The outer link of our SCARA arm carries all the quill's drives. Take x from the elbow axis, heights from the table.

- x = 0: reducer output below, 90 across, face at 256, twelve M3 on 84. Motor flange above at 263, pilot 63, four M4 on 82.
- x = 375: quill nut bearing from above, body 66, flange 86 seated at 250, six M5 on 75.
- A plate at 308 holds the upper nut, on 4 mm pins at (384, 47.5) and (366, −47.5), with eight M4 at (247, ±50.5), (306, ±49), (348, ±48) and (414.3, ±27.5).
- Belt shaft housing, 44 across, under a face at 240, x = 279, four M4 at ±7.5, ±30 from its axis.
- Motor plates: x = 95.5 at 276, screws ±20, ±38; x = 201 at 308, screws ±23, ±49.
- Stop pin 16, 30 deep, pointing down from 241 at x = 134: 17 kN sideways.
- Bottom cover under 240, M3 at (371, ±43) and (256, ±42.5).
- On 308: gyro board, M3 at (134, ±52) and (160, ±52); user panel's feet, M4 at (−66, ±14); earth screw, M4 at (48, −56). The panel's two pillars stand on 276, M5 at (55, ±25).
- The inner link passes below: its top is at 229, and its stop block's at 239.

Up to 308, the top cover leaves a radius of 54.9 at the nose, and a tail 128.8 wide that ends 74.4 behind the elbow. The quill pushes 830 N. Yearly: 3,000.

Motors, belts and nuts all go in from above, so the frame is a tub, die cast in A380 with a 3.5 mm floor and walls that thin from about 5 mm there to 3.2 at the top. Die casting gives the many screw posts at no extra cost at 3,000 a year.

The quill's 830 N bends the elbow's hub by 830 × 0.375 = 311 N m. The deck there is 7 mm thick, and two deep ribs follow the hub's rim and run out to both side walls. The stop pin sits in a 25 mm boss, and two 7 mm cross ribs run through it and carry its blow to the walls.

The nut's bore and the two pin holes are machined in one set-up, because the two quill nuts must stay in line; the pin holes are held to 0.02 mm from that bore. Two cored holes in the floor serve the milling fixture.

The model, in CadQuery:

```python
"""Arm 2 frame."""

import math
import cadquery as cq

UP, DOWN = 1, -1


class Holes:
    def __init__(self, name, at, face, way, d, depth, tapped=False, through=True, reamed=False):
        self.name, self.at, self.face, self.way = name, at, face, way
        self.d, self.depth = d, depth
        self.tapped, self.through, self.reamed = tapped, through, reamed


def polar(r, angle, about=(0, 0)):
    return about[0] + r * math.cos(math.radians(angle)), about[1] + r * math.sin(math.radians(angle))


def bolt_circle(d, count, first=0.0, about=(0, 0)):
    return [polar(d / 2, first + 360 * k / count, about) for k in range(count)]


def both_sides(*points):
    """Each point, and its twin across a link's middle plane."""
    return [(x, side * y) for x, y in points for side in (1, -1)]


def pitch_r(teeth):
    return teeth * BELT_PITCH / (2 * math.pi)


def centres(small_teeth, large_teeth, belt_teeth):
    """The distance between the pulleys at which a belt is taut."""
    small, large = pitch_r(small_teeth), pitch_r(large_teeth)
    span = belt_teeth * BELT_PITCH / 2
    for _ in range(12):
        lean = math.asin((large - small) / span)
        span = (belt_teeth * BELT_PITCH - math.pi * (small + large) - 2 * lean * (large - small)) / (2 * math.cos(lean))
    return span


ARM2_L = 375
PITCH = {3: 0.5, 4: 0.7, 5: 0.8, 6: 1.0, 8: 1.25, 10: 1.5}
CLEAR = {3: 3.4, 4: 4.5, 5: 5.5, 6: 6.6}
TAP_RUNOUT = 2.5  # pitches of core hole under a blind thread
REAM_STOCK, REAM_RUNOUT = 0.2, 1  # a reamed hole is drilled so much smaller, and deeper
LEAD_IN = 0.5
STOCK = 0.6  # on die-cast faces that are machined
DRAFT = 1
CAST_FILLET = 1.2
SPLINE_H, RING_D, RING_H, RING_PCD = 11, 90, 19, 84
HAT_T = 3
RING_SCREWS = 12
RING_FIRST = 22.5
ADAPTER_D = 92
ADAPTER_PILOT = 63
ADAPTER_SCREWS = bolt_circle(82, 4, 22.5)
BOSS_D = 10
POST_D = 8
STOUT_POST_D = 9
ELBOW_STOP_R = 134
STOP_PIN_D = 16
SHORT_STOP_L = 30
STOP_BORE = STOP_PIN_D - 0.02
STOP_BOSS_D = 25
STOP_CORE_D = 13.8
STOP_RIB_W, STOP_RIB_OFF, STOP_RIB_Z, STOP_RIB_L = 7, 7.5, (241, 253), 110  # two ribs tie arm 2's boss to both walls
ARM1_TOP = 229
RING_PILOT_H = 8
ELBOW_SEAT = ARM1_TOP - 6
NOSE_R, TAIL_L, TAIL_W, TAIL_R = 60.5, 80, 140, 48
FRAME_UNDER, FRAME_PAD_Z, HUB_D, HUB_UNDER = 246, 240, 104, 231
FRAME_TOP, FRAME_FLOOR, FRAME_WALL, FRAME_DECK, FRAME_RIB_W = 308, 3.5, 3.2, 7, 7.5
FRAME_INSET, FRAME_INSET_TOP = 6, 7
HUB_RIB_R, HUB_RIB_W, HUB_RIB_TOP, HUB_RIB_ANGLE = 48.8, 2.8, 304, 65  # two deep ribs stand on the elbow's hub and tie it to both walls
TOOLING_HOLES = [(90, 0), (205, 0)]  # cored, for the milling fixture
ELBOW_HAT = ELBOW_SEAT + SPLINE_H + RING_H + HAT_T
DECK_Z = ELBOW_HAT + FRAME_DECK
TRAY_FLANGE = (47.5, 250, 6)
TRAY_SCREWS = both_sides((371, 43), (256, 42.5))  # they hold the bottom cover, from below
NUT_RING_D = 66
NUT_FLANGE_D = 86
NUT_PCD = 75
SPLINE_SEAT = 250
NUT_SCREWS = bolt_circle(NUT_PCD, 6, 0, (ARM2_L, 0))
NUT_PLATE_SCREWS = both_sides((247, 50.5), (306, 49), (348, 48), polar(48, 35, (ARM2_L, 0)))
NUT_DOWELS = [(384, 47.5), (366, -47.5)]
DOWEL_D = 4
DOWEL_L = 16
BELT_PITCH = 5
LIFT_BELT = (20, 40, 100)
FIRST_BELT = (20, 61, 115)
SECOND_BELT = (18, 52, 75)
LIFT_X = ARM2_L - centres(*LIFT_BELT)
COUNTER_X = ARM2_L - centres(*SECOND_BELT)
ROLL_X = COUNTER_X - centres(*FIRST_BELT)
LIFT_SLOTS = both_sides((-23, 49), (23, 49))
ROLL_SLOTS = both_sides((-20, 38), (20, 38))
ROLL_PLATE_Z = 276
HOUSING_HOLE = 49
HOUSING_SLOTS = both_sides((-7.5, 30), (7.5, 30))
PANEL_FEET, PILLARS = both_sides((-66, 14)), both_sides((55, 25))
FRAME_EARTH = (48, -56)
BOARD_X = 147
BOARD_SCREWS = both_sides((-13, 52), (13, 52))


def shifted(points, x):
    return [(x + u, v) for u, v in points]


FRAME_HOLES = [
    Holes("elbow ring", bolt_circle(RING_PCD, RING_SCREWS, RING_FIRST), ELBOW_HAT, UP, 3, FRAME_DECK, True),
    Holes("motor flange", [(x, -y) for x, y in ADAPTER_SCREWS], ELBOW_HAT, UP, 4, FRAME_DECK, True),
    Holes("elbow stop", [(ELBOW_STOP_R, 0)], STOP_RIB_Z[0], UP, STOP_BORE, SHORT_STOP_L, reamed=True),
    Holes("spline nut", NUT_SCREWS, FRAME_PAD_Z, UP, CLEAR[5], SPLINE_SEAT - FRAME_PAD_Z),
    Holes("countershaft housing", shifted(HOUSING_SLOTS, COUNTER_X), FRAME_PAD_Z, UP, 4, SPLINE_SEAT - FRAME_PAD_Z, True),
    Holes("bottom cover", TRAY_SCREWS, FRAME_PAD_Z, UP, 3, 5.5, True, False),
    Holes("plates, panel and earth", NUT_PLATE_SCREWS + shifted(LIFT_SLOTS, LIFT_X) + PANEL_FEET + [FRAME_EARTH], FRAME_TOP, DOWN, 4, 10, True, False),
    Holes("dowels", NUT_DOWELS, FRAME_TOP, DOWN, DOWEL_D, DOWEL_L / 2, through=False, reamed=True),
    Holes("board", shifted(BOARD_SCREWS, BOARD_X), FRAME_TOP, DOWN, 3, 7, True, False),
    Holes("roll motor plate", shifted(ROLL_SLOTS, ROLL_X), ROLL_PLATE_Z, DOWN, 4, 10, True, False),
    Holes("pillars", PILLARS, ROLL_PLATE_Z, DOWN, 5, 12, True, False),
]


def placed(solid, at):
    return cq.Workplane("XY").pushPoints(at).eachpoint(lambda place: solid.moved(place), True)


def drum(d, z0, z1, at=((0, 0),)):
    """A round boss or bore between two heights, at each point."""
    return cq.Workplane("XY", origin=(0, 0, z0)).pushPoints(at).circle(d / 2).extrude(z1 - z0)


def taper(d0, d1, z0, z1, at=((0, 0),)):
    """A cone from d0 at z0 to d1 at z1, at each point."""
    (z0, d0), (z1, d1) = sorted([(z0, d0), (z1, d1)])
    return placed(cq.Solid.makeCone(d0 / 2, d1 / 2, z1 - z0, cq.Vector(0, 0, z0)), at)


def drafted(d, tip, root, at=((0, 0),), draft=DRAFT):
    """A cast boss or cored hole: d across at its tip, wider toward its root."""
    return taper(d, d + 2 * abs(root - tip) * math.tan(math.radians(draft)), tip, root, at)


def posts(d, tip, root, at=((0, 0),), draft=DRAFT):
    """Round bosses in a casting's room, each d across at its tip and blended into the floor or ceiling."""
    way = math.copysign(1, tip - root)
    r = d / 2 + (abs(root - tip) - CAST_FILLET) * math.tan(math.radians(draft))
    post = (
        cq.Workplane("XZ")
        .moveTo(r + CAST_FILLET, root)
        .radiusArc((r, root + way * CAST_FILLET), way * 1.1 * CAST_FILLET)
        .lineTo(d / 2, tip)
        .lineTo(0, tip)
        .lineTo(0, root)
        .close()
        .revolve(360, (0, 0), (0, 1))
    )
    return placed(post.val(), at)


def webs(width, tip, root, runs, draft=DRAFT):
    """Straight cast ribs, each between two points and wider toward its root."""
    root_width = width + 2 * abs(root - tip) * math.tan(math.radians(draft))
    solids = []
    for (x0, y0), (x1, y1) in runs:
        length = math.hypot(x1 - x0, y1 - y0)
        angle = math.degrees(math.atan2(y1 - y0, x1 - x0))
        web = (
            cq.Workplane("XY", origin=((x0 + x1) / 2, (y0 + y1) / 2, tip))
            .slot2D(length + width, width, angle)
            .workplane(offset=root - tip)
            .slot2D(length + root_width, root_width, angle)
            .loft(ruled=True)
        )
        solids.append(web.val())
    return cq.Workplane("XY").newObject(solids)


def ribs(width, tip, root, at, spine, draft=DRAFT):
    """Screw bosses in a casting's room, each run into the wall; the casting's spine goes from the origin to that point."""
    runs = []
    for x, y in at:
        outward = math.degrees(math.atan2(y - min(max(y, 0), spine[1]), x - min(max(x, 0), spine[0])))
        runs.append(((x, y), polar(2 * width, outward, (x, y))))
    return webs(width, tip, root, runs, draft)


def seat(d, mouth, floor, at=((0, 0),)):
    """A machined bore with a lead-in chamfer at its mouth."""
    lead_in = taper(d + 2 * LEAD_IN, d, mouth, mouth + math.copysign(LEAD_IN, floor - mouth), at)
    return drum(d, mouth, floor, at).union(lead_in)


def loft(lower, upper):
    return cq.Workplane(obj=cq.Solid.makeLoft([lower.val(), upper.val()], True))


def arm2_outline(z, inset=0.0):
    """Round nose about the quill, straight flanks, and a tail with two large corners."""
    corner = (TAIL_R - TAIL_L, TAIL_W / 2 - TAIL_R)
    run = ARM2_L - corner[0]
    flank = math.degrees(math.acos((TAIL_R - NOSE_R) / math.hypot(run, corner[1])) - math.atan2(corner[1], run))
    nose = both_sides(polar(NOSE_R - inset, flank, (ARM2_L, 0)))
    start, middle, end = (both_sides(polar(TAIL_R - inset, angle, corner)) for angle in (flank, 135, 180))
    return (
        cq.Workplane("XY", origin=(0, 0, z))
        .moveTo(*end[0])
        .lineTo(*end[1])
        .threePointArc(middle[1], start[1])
        .lineTo(*nose[1])
        .threePointArc((ARM2_L + NOSE_R - inset, 0), nose[0])
        .lineTo(*start[0])
        .threePointArc(middle[0], end[0])
        .close()
    )


def tier_outline(z, tier, inset=0.0):
    """A tier under the nose: round about the quill, and square with round corners behind."""
    r, rear, corner = tier[0] - inset, tier[1] + inset, tier[2] - inset
    return (
        cq.Workplane("XY", origin=(0, 0, z))
        .moveTo(ARM2_L, -r)
        .threePointArc((ARM2_L + r, 0), (ARM2_L, r))
        .lineTo(rear + corner, r)
        .tangentArcPoint((rear, r - corner), relative=False)
        .lineTo(rear, corner - r)
        .tangentArcPoint((rear + corner, -r), relative=False)
        .close()
    )


def hub_rib_outline(z, grow=0.0):
    aside = HUB_RIB_W / 2 + grow
    inner, outer = HUB_RIB_R - aside, HUB_RIB_R + aside
    sides = []
    for r, off in ((inner, aside), (outer, -aside)):
        knee = polar(r, HUB_RIB_ANGLE + math.degrees(math.asin(off / r)))
        tip = polar(TAIL_W / 2 + grow - r, HUB_RIB_ANGLE, knee)
        sides.append((both_sides(knee), both_sides(tip)))
    (inner_knees, inner_tips), (outer_knees, outer_tips) = sides
    return (
        cq.Workplane("XY", origin=(0, 0, z))
        .moveTo(*inner_knees[1])
        .threePointArc((inner, 0), inner_knees[0])
        .lineTo(*inner_tips[0])
        .lineTo(*outer_tips[0])
        .lineTo(*outer_knees[0])
        .threePointArc((outer, 0), outer_knees[1])
        .lineTo(*outer_tips[1])
        .lineTo(*inner_tips[1])
        .close()
    )


def hub_ribs(floor):
    """Each follows the hub's rim, before or behind the elbow's motor, and turns outward to the walls."""
    grow = (HUB_RIB_TOP - floor) * math.tan(math.radians(DRAFT))
    return loft(hub_rib_outline(floor, grow), hub_rib_outline(HUB_RIB_TOP)).mirror("YZ", union=True)


floor, low_floor, quill = FRAME_UNDER + FRAME_FLOOR, FRAME_PAD_Z + FRAME_FLOOR, [(ARM2_L, 0)]
holes = {h.name: h for h in FRAME_HOLES}
stop = holes["elbow stop"]
stop_ribs = [both_sides((ELBOW_STOP_R + side * STOP_RIB_OFF, STOP_RIB_L / 2)) for side in (1, -1)]

room = (
    loft(arm2_outline(floor, FRAME_INSET_TOP + FRAME_WALL + 1), arm2_outline(FRAME_TOP + STOCK, FRAME_INSET_TOP + FRAME_WALL))
    .faces("<Z").edges().fillet(CAST_FILLET)
    .union(loft(tier_outline(low_floor, TRAY_FLANGE, 3), tier_outline(floor, TRAY_FLANGE, 0.5)))
    .faces("<Z").edges().fillet(CAST_FILLET)
    # Bosses
    .cut(posts(HUB_D - 3, DECK_Z + STOCK, floor, draft=3 * DRAFT))
    .cut(hub_ribs(floor))
    .cut(posts(NUT_PCD + 1, SPLINE_SEAT + STOCK, low_floor, quill, 3 * DRAFT))
    .cut(drafted(STOUT_POST_D, SPLINE_SEAT + STOCK, low_floor, NUT_SCREWS, 2 * DRAFT))
    .cut(ribs(FRAME_RIB_W, FRAME_TOP + STOCK, low_floor, holes["plates, panel and earth"].at + holes["board"].at, (ARM2_L, 0)))
    .cut(ribs(POST_D, FRAME_TOP + STOCK, low_floor, NUT_DOWELS, (ARM2_L, 0)))
    .cut(posts(POST_D, ROLL_PLATE_Z + STOCK, floor, holes["roll motor plate"].at))
    .cut(posts(STOUT_POST_D, ROLL_PLATE_Z + STOCK, floor, PILLARS))
    .cut(drafted(POST_D, SPLINE_SEAT, low_floor, holes["countershaft housing"].at, 3 * DRAFT))
    .cut(drafted(POST_D, floor - 0.5, low_floor, TRAY_SCREWS, 3 * DRAFT))
    .cut(posts(STOP_BOSS_D, stop.face + stop.depth, floor, stop.at, 2 * DRAFT))
    .cut(webs(STOP_RIB_W, STOP_RIB_Z[1], floor, stop_ribs, 3 * DRAFT))
)

casting = (
    loft(arm2_outline(FRAME_UNDER, FRAME_INSET), arm2_outline(FRAME_TOP + STOCK, FRAME_INSET_TOP))
    .union(loft(tier_outline(FRAME_PAD_Z - STOCK, TRAY_FLANGE), tier_outline(FRAME_UNDER, TRAY_FLANGE, -6)))
    .union(drafted(HUB_D - 1, HUB_UNDER, FRAME_UNDER, draft=2 * DRAFT))
    .union(drafted(STOP_BOSS_D, stop.face, FRAME_UNDER, stop.at, 3 * DRAFT))
    .union(webs(STOP_RIB_W, STOP_RIB_Z[0], FRAME_UNDER, stop_ribs, 3 * DRAFT))
    .cut(room)
    # Cored bores
    .cut(drafted(RING_D + 2, ELBOW_HAT - RING_PILOT_H, HUB_UNDER, draft=2 * DRAFT))
    .cut(drafted(RING_D - 3 * STOCK, ELBOW_HAT - STOCK, ELBOW_HAT - RING_PILOT_H, draft=3 * DRAFT))
    # The openings through the frame's floor, as cast
    .cut(drafted(ADAPTER_PILOT - 3 * STOCK, ELBOW_HAT - STOCK, DECK_Z + STOCK, draft=2 * DRAFT))
    .cut(drafted(NUT_RING_D - 3 * STOCK, FRAME_PAD_Z - STOCK, SPLINE_SEAT + STOCK, quill, 2 * DRAFT))
    .cut(drafted(HOUSING_HOLE, FRAME_PAD_Z - STOCK, FRAME_PAD_Z + FRAME_FLOOR, [(COUNTER_X, 0)], 3 * DRAFT))
    .cut(drafted(STOP_CORE_D, stop.face, stop.face + stop.depth, stop.at, 1.5 * DRAFT))
    .cut(drafted(CLEAR[6], FRAME_UNDER, FRAME_UNDER + FRAME_FLOOR, TOOLING_HOLES, 3 * DRAFT))
)

frame = (
    casting
    .cut(arm2_outline(FRAME_TOP).extrude(2 * STOCK))
    .cut(tier_outline(FRAME_PAD_Z, TRAY_FLANGE, -3).extrude(-STOCK))
    .cut(drum(ADAPTER_D + 1, DECK_Z, DECK_Z + STOCK))
    .cut(drum(NUT_FLANGE_D + 1, SPLINE_SEAT, FRAME_TOP, quill))
    .cut(drum(BOSS_D + 2, ROLL_PLATE_Z, ROLL_PLATE_Z + STOCK, shifted(ROLL_SLOTS, ROLL_X) + PILLARS))
    .cut(seat(RING_D, ELBOW_HAT - RING_PILOT_H, ELBOW_HAT))
    .cut(seat(ADAPTER_PILOT, DECK_Z, ELBOW_HAT))
    .cut(drum(NUT_RING_D, FRAME_PAD_Z, SPLINE_SEAT, quill))
)

for h in FRAME_HOLES:
    frame = frame.cut(drum(h.d, h.face, h.face + h.way * h.depth, h.at))
    if h.tapped and not h.through:
        frame = frame.cut(drum(h.d - PITCH[h.d], h.face, h.face + h.way * (h.depth + TAP_RUNOUT * PITCH[h.d]), h.at))
    if h.reamed and not h.through:
        frame = frame.cut(drum(h.d - REAM_STOCK, h.face, h.face + h.way * (h.depth + REAM_RUNOUT), h.at))

result = frame
```
